After gel has been poured into a rectifier module, its filling hole must be closed for good.

- The hole is 6 mm in diameter, at the centre of a hexagonal seat in the module's top.
- Seat: 8.2 mm across flats, 0.5 mm corner radii, 1.8 mm deep from the top surface. Its floor is the ledge round the hole.
- The closure must not stand above the top surface.
- It is fixed with silicone adhesive and carries no load beyond a fingertip.
- Live terminals are nearby, so it must insulate and meet flame class V-0.
- It should expand with the surrounding case, which is PBT with 30 % glass.
- One for each module, 100,000 a year.

The case's own material, PBT-GF30 V0, answers both the flame class and the matching expansion. The cap is a plain hexagonal disc, 8 mm across flats, which leaves 0.1 mm for adhesive on each side of the seat. It overlaps the 6 mm hole by about 1 mm at the flats, enough for a continuous bead on the ledge.

At 1.5 mm thick it lies 0.3 mm below the top surface, so a slightly thick glue layer doesn't lift it proud. The corners have 0.5 mm radii like the seat's.

The sides taper by 1° toward the underside. That releases the cap from a simple two-plate mould and helps it enter the seat.

CAD program (CadQuery, mm):

```python
"""Cap."""

import math

import cadquery as cq

draft_angle = 1
pocket_r = 0.5
cap_af = 8
cap_t = 1.5


def hexagon(across_flats, rotation=0):
    corner_r = across_flats / 2 / math.cos(math.radians(30))
    return (
        cq.Sketch()
        .regularPolygon(corner_r, 6, angle=rotation)
        .vertices()
        .fillet(pocket_r)
    )


# Drawn on the top face, narrowing downwards, with corners on the Y axis
cap = (
    cq.Workplane("YX", origin=(0, 0, cap_t))
    .placeSketch(hexagon(cap_af, 30))
    .extrude(cap_t, taper=draft_angle)
)

result = cap
```
